Inside a robot's elbow joint, one ring has to hold the fixed, internally toothed part of a strain wave gear and also keep the output bearing in place. Measure backwards from the bearing's rear face.

- Bearing outer ring: 65 mm outside, 52 mm inside. The inner ring turns and must not be touched.
- Housing: bore 65 mm, ends at 21 mm. Its three M3 threads lie on a 75 mm circle at 0°, 120° and 240°.
- Toothed ring: 60 mm outside, from 23.4 to 29.9 mm, with twelve M3 clearance holes on a 54 mm circle. It must run true to the bearing, and it also centres the motor carrier, whose front face lies at 26 mm.
- Nine more M3 screws pass through to the link, at the other 30° steps of the 75 mm circle. A 3 mm dowel at 45° sets the angle.
- A flexing steel cup, 42.8 mm outside, turns inside from 2 mm onwards.
- The link's mouth is 81 mm in diameter.
- Peak torque 70 N m. Five a year.

Bearing and gear must share one axis, so both seats belong on one turned piece. I use 7075 because twelve small threads carry the gear's whole torque. At about 3.8 kN a screw and a friction of 0.15 they hold 185 N m on their 27 mm radius, against 70.

The rim is 64.99 mm outside and 60 mm inside, so it slides into the housing and touches only the bearing's outer edge. The flange begins at 21.1 mm, 0.1 mm behind the housing. Tightening it therefore loads the bearing.

The toothed ring sits 2.6 mm deep in a 60.01 mm recess. The rest of its width stands out and centres the motor carrier. The web in front is 8.5 mm thick, for the M3 threads, and its 46 mm bore leaves the cup 1.6 mm all round.

The flange is 80.9 mm across, an easy fit in the link's mouth. It has twelve clearance holes, and a tight hole that keeps the dowel.

CAD program (FreeCAD, mm):

```python
"""Medium spline ring. z = 0 is the joint's output face; the bearing's rear face lies at z = -16, and backwards is -z."""

import FreeCAD as App
import Part
from FreeCAD import Vector

SEAT = 0.01  # interference of a fixed bearing seat; play of a sliding one, and of the seats that centre a gear
NIP = 0.1  # gap behind a flange that clamps a bearing ring
MOUTH_PLAY = 0.1  # of a module's flanges in the milled mouth of a link
LEAD = 0.4  # lead-in chamfer
CLEAR = {2.5: 2.9, 3: 3.4, 4: 4.5, 5: 5.5, 6: 6.6}
DOWEL = 3
PROUD, LIP = 2, 4
RING_FLANGE = 5

# The joint's catalogue sizes, and the levels of its stack that follow from them.
length, outer, wide = 35, 65, 10
spline, spline_w, spline_pcd, spline_screws = 60, 6.5, 54, 12
cup, teeth, case_pcd = 21.4, 43.2, 75
bearing_z = -PROUD - LIP - wide
cup_z = bearing_z - 2
spline_z = cup_z - cup - spline_w
band_z = -PROUD - length
UP, DOWN = Vector(0, 0, 1), Vector(0, 0, -1)


def half_section(*corners):
    """A turned piece's half section through (diameter, z); a third number chamfers that corner."""
    spots, points = [Vector(c[0] / 2, 0, c[1]) for c in corners], []
    for k, (corner, spot) in enumerate(zip(corners, spots)):
        sides = (spots[k - 1], spots[(k + 1) % len(spots)])
        points += [spot + (side - spot).normalize() * corner[2] for side in sides] if len(corner) > 2 else [spot]
    return Part.Face(Part.makePolygon(points + points[:1]))


def circle_of(pcd, count, z=0, start=0):
    return [App.Rotation(UP, start + 360 * k / count).multVec(Vector(pcd / 2, 0, z)) for k in range(count)]


def drill(places, d, depth, way=DOWN):
    return [Part.makeCylinder(d / 2, depth, place, way) for place in places]


def case_holes(z=0):
    """The screws that close a module, from behind."""
    return circle_of(case_pcd, 3, z)


def link_holes(z=0):
    """The long screws that pass through a module from the front, into its link."""
    return [at for k, at in enumerate(circle_of(case_pcd, 12, z)) if k % 4]


def case_dowel(z=0):
    return circle_of(case_pcd, 1, z, 45)


def spline_holes(z=0):
    return circle_of(spline_pcd, spline_screws, z)


rim, face, back = outer - SEAT, spline_z + spline_w, band_z - RING_FLANGE
inside, seat, flange = round(teeth + 2.6), spline + SEAT, case_pcd + 6 - MOUTH_PLAY

ring = half_section((spline, bearing_z, LEAD), (rim, bearing_z, LEAD), (rim, band_z - NIP), (flange, band_z - NIP, 0.3), (flange, back, 0.3), (seat, back, 0.3), (seat, face), (inside, face),
                    (inside, face + 8.5), (spline, face + 8.5)).revolve(Vector(0, 0, 0), UP, 360)
holes = drill(spline_holes(face), 3, 8.5, UP)
holes += drill(case_holes(band_z), CLEAR[3], RING_FLANGE)
holes += drill(link_holes(band_z), CLEAR[3], RING_FLANGE)
holes += drill(case_dowel(band_z), DOWEL - 0.02, RING_FLANGE)

result = ring.cut(holes)
Part.show(result)
```
